One upright plate at each side of a robot's chest holds the shoulder bearings. Coordinates are (rearward, up) in mm from the shoulder axis.
- Bearing housing, from outboard: 47.9 mm spigot, 4 mm long; four M4 screws on a 60 mm circle at 0°.
- Inboard, at its inner face: the end of a 40 mm square steel beam centred at (0, -100), and a 4 mm steel deck, -32 to 54, underside at 71.
- Outboard: the chest shell lies 4 mm from the beam's end and takes M4 screws at (±58, -117) and (±58, -20). Its floor is at -126.
- A 36 mm motor pulley at (-63.4, -87.2) is fitted from outboard. A driver must reach motor screws at (-41.4, -40.2) and (-41.4, -102.2).
- Two 10 mm stop pins at 41 mm radius, 128° and -38° from rearward towards up, each taking 512 N.
- A raised arm bends the plate with 8.5 N m.
- Four a year.

There are 4 mm between the beam's end and the shell, so the plate is 4 mm thick and the shell screws flat against it. It is laser-cut S235, because beam, deck and stop pins are all welded to it.

To take the shell's screws the plate is 136 mm wide. Its weakest section runs through the upper window, near its top, where 32 mm is left. Even if the raised arm's whole moment passed there, it would give 8,500 / (32 × 4² / 6) = 100 MPa, well below 235.

The bottom edge is at -124, 2 mm above the shell's floor. The top reaches 80, which leaves 5 mm above the deck for its weld. A notch 44 mm high opens to the front, so the 36 mm pulley passes in from outside. The lower motor screw is reached through the same notch, and the upper one through a 14 mm hole. Two windows are cut above and below the housing. The housing and shell holes are tapped M4 in the plate, as nuts couldn't be reached behind it.

The part in FreeCAD (millimetres):

```python
"""Shoulder plate."""

import math
import FreeCAD as App
import Part
from FreeCAD import Vector

PLATE_4 = 4
CHEST_SCREWS = [(y, z) for y in (-58, 58) for z in (-117, -20)]
SHOULDER_PLATE = [(-68, -124), (68, -124), (68, 0), (56, 80), (-36, 80), (-68, 0), (-68, -66), (-32, -66), (-32, -110), (-68, -110)]  # the motor's pulley goes in through the notch
SHOULDER_WINDOWS = [[(-14, -44), (52, -44), (52, -72), (-14, -72)], [(-30, 45), (48, 45), (46, 62), (-24, 62)]]
CARTRIDGE_PCD = 60
CARTRIDGE_SEAT = 48
BELT_CENTRES = 107.8
BELT_ANGLE = 234
WORM_HOLES = [(x, y) for x in (15, -47) for y in (-22, 22)]
PITCH_RANGE, STOP_PAST, PITCH_STOP_R = (-20, 110), 5, 41
STOP_PIN_HOLE = 10.2


def polar(r, angle):
    return r * math.cos(math.radians(angle)), r * math.sin(math.radians(angle))


def circle_of(pcd, count, start=0):
    return [polar(pcd / 2, start + k * 360 / count) for k in range(count)]


def holes(points, d, depth):
    """Through a plate that lies on z = 0."""
    return [Part.makeCylinder(d / 2, depth + 2, Vector(x, y, -1)) for x, y in points]


def prism(points, span, r):
    """An outline on the plane, drawn out between two offsets; a single number is a length about the plane."""
    low, high = sorted(span) if isinstance(span, tuple) else (-span / 2, span / 2)
    outline = Part.makePolygon([Vector(x, y, low) for x, y in points + points[:1]])
    solid = Part.Face(outline).extrude(Vector(0, 0, high - low))
    corners = [e for e in solid.Edges if abs(e.Vertexes[0].Z - e.Vertexes[-1].Z) > 0.1]
    return solid.makeFillet(r, corners)


MOTOR_AXIS = polar(BELT_CENTRES, BELT_ANGLE)
WORM_SCREWS = [(MOTOR_AXIS[0] + y, MOTOR_AXIS[1] - x) for x, y in WORM_HOLES]
PITCH_STOP_GAP = 13  # degrees between the stop screw and a pin that it touches
PITCH_STOPS = [polar(PITCH_STOP_R, 90 - a) for a in (PITCH_RANGE[0] - STOP_PAST - PITCH_STOP_GAP, PITCH_RANGE[1] + STOP_PAST + PITCH_STOP_GAP)]
SHOULDER_TAPPED = circle_of(CARTRIDGE_PCD, 4) + CHEST_SCREWS


def make_shoulder_plate():
    plate = prism(SHOULDER_PLATE, (0, PLATE_4), r=4)
    cuts = [prism(window, 20, r=4) for window in SHOULDER_WINDOWS]
    cuts += holes([max(WORM_SCREWS)], 14, PLATE_4)  # for the driver
    cuts += holes([(0, 0)], CARTRIDGE_SEAT, PLATE_4)
    cuts += holes(SHOULDER_TAPPED, 4, PLATE_4)
    cuts += holes(PITCH_STOPS, STOP_PIN_HOLE, PLATE_4)
    return plate.cut(cuts)


result = make_shoulder_plate()
Part.show(result)
```
